- Hangs one end of a 444.5 mm long power strip in a 19-inch rack. Two per strip, 40,000 a year.
- Datum: centre of the strip's end wall, which is 44 mm high and 38 mm deep.
- End wall: four M4 threads on a 23 mm square round the datum. Screw heads are 1.2 mm high.
- Rack holes: 10.3 mm outboard of the end wall, at mid-height and 15.875 mm above and below it.
- The post's face must lie beyond the strip's edge, 19 to 30 mm from the datum; the installer chooses whether that is the front or the back.
- Posts stand 450 mm apart: 2.75 mm a side for bracket, screw head and paint.
- Height: within a 44.45 mm rack unit.
- Load: 75 N downward, 10.75 mm from the datum on the side away from the post. It is half of the 150 N with which a hand leans on the strip.

The gap to the post and the load settle the thickness between them.

- The load twists the ear: 75 N × 33.2 mm, over screws 31.75 mm apart, is 78 N at each. With 8.1 mm from screw to bend and half the ear's height resisting, 1.2 mm steel sees about 120 MPa. DC01 yields at 140 or more; 1 mm steel would see about 175.
- With the screw head, 1.5 mm would leave 0.05 mm to the post, less than the paint.

So it is an L of 1.2 mm DC01, made in a progressive die, tumbled and powder coated. It is symmetrical about mid-height, with four 4.5 mm holes on the square, so one shape fits both ends and turns half round to put the ear at front or back.

The ear is 43.6 mm high. Its upper and lower holes are slots, 9.5 × 7 mm, to take up the spread of rack posts. They start more than two thicknesses from the bend, so they stay true.

CAD program (FreeCAD, mm):

```python
"""Bracket. x = 0 lies on the case's end, z = 0 in its face."""

import math

import FreeCAD as App
import Part
from FreeCAD import Vector

LENGTH = 444.5
DEPTH = 38
END_PITCH = 23  # four M4 on a square in each end
RACK_W, RACK_H, RACK_HOLES, RACK_RISE = 482.6, 43.6, 465.1, 31.75
BRACKET_T, BRACKET_R, BRACKET_HOLE = 1.2, 1, 4.5
LEG_FRONT, LEG_BACK = 7, 42  # a leg's reach before and behind the face
EAR, EAR_X = (RACK_W - LENGTH) / 2, (RACK_HOLES - LENGTH) / 2
EAR_HOLE, EAR_SLOT, EAR_R = 7, 9.5, 2


def face(*curves):
    return Part.Face(Part.Wire([c.toShape() for c in curves]))


def slot(x, y, z, length, width, height):
    """A slot along x, centred on x and y, rising from z."""
    r = width / 2
    s = (length - width) / 2
    a, b = Vector(x - s, y - r, z), Vector(x + s, y - r, z)
    c, d = Vector(x + s, y + r, z), Vector(x - s, y + r, z)
    return face(
        Part.LineSegment(a, b),
        Part.Arc(b, Vector(x + s + r, y, z), c),
        Part.LineSegment(c, d),
        Part.Arc(d, Vector(x - s - r, y, z), a),
    ).extrude(Vector(0, 0, height))


bend = BRACKET_R + BRACKET_T  # outside radius
side = -RACK_H / 2
points = [
    Vector(x, side, z)
    for x, z in [
        (0, LEG_FRONT),
        (0, bend - LEG_BACK),
        (bend, -LEG_BACK),
        (EAR, -LEG_BACK),
        (EAR, BRACKET_T - LEG_BACK),
        (bend, BRACKET_T - LEG_BACK),
        (BRACKET_T, bend - LEG_BACK),
        (BRACKET_T, LEG_FRONT),
    ]
]
centre = Vector(bend, side, bend - LEG_BACK)
diagonal = Vector(-math.sqrt(0.5), 0, -math.sqrt(0.5))
bracket = face(
    Part.LineSegment(points[0], points[1]),
    Part.Arc(points[1], centre + diagonal * bend, points[2]),
    Part.LineSegment(points[2], points[3]),
    Part.LineSegment(points[3], points[4]),
    Part.LineSegment(points[4], points[5]),
    Part.Arc(points[5], centre + diagonal * BRACKET_R, points[6]),
    Part.LineSegment(points[6], points[7]),
    Part.LineSegment(points[7], points[0]),
).extrude(Vector(0, RACK_H, 0))

# the corners at the ends of the ear and the leg
corners = []
for edge in bracket.Edges:
    c = edge.CenterOfMass
    at_end = abs(c.x - EAR) < 1e-4 or abs(c.z - LEG_FRONT) < 1e-4
    if at_end and abs(abs(c.y) - RACK_H / 2) < 1e-4:
        corners.append(edge)
bracket = bracket.makeFillet(EAR_R, corners)

ear_holes = [
    Part.makeCylinder(EAR_HOLE / 2, BRACKET_T, Vector(EAR_X, 0, -LEG_BACK))
]
for y in (-RACK_RISE / 2, RACK_RISE / 2):
    ear_holes.append(slot(EAR_X, y, -LEG_BACK, EAR_SLOT, EAR_HOLE, BRACKET_T))

leg_holes = [
    Part.makeCylinder(
        BRACKET_HOLE / 2, BRACKET_T, Vector(0, y, z - DEPTH / 2), Vector(1, 0, 0)
    )
    for y in (-END_PITCH / 2, END_PITCH / 2)
    for z in (-END_PITCH / 2, END_PITCH / 2)
]

result = bracket.cut(ear_holes + leg_holes)
Part.show(result)
```
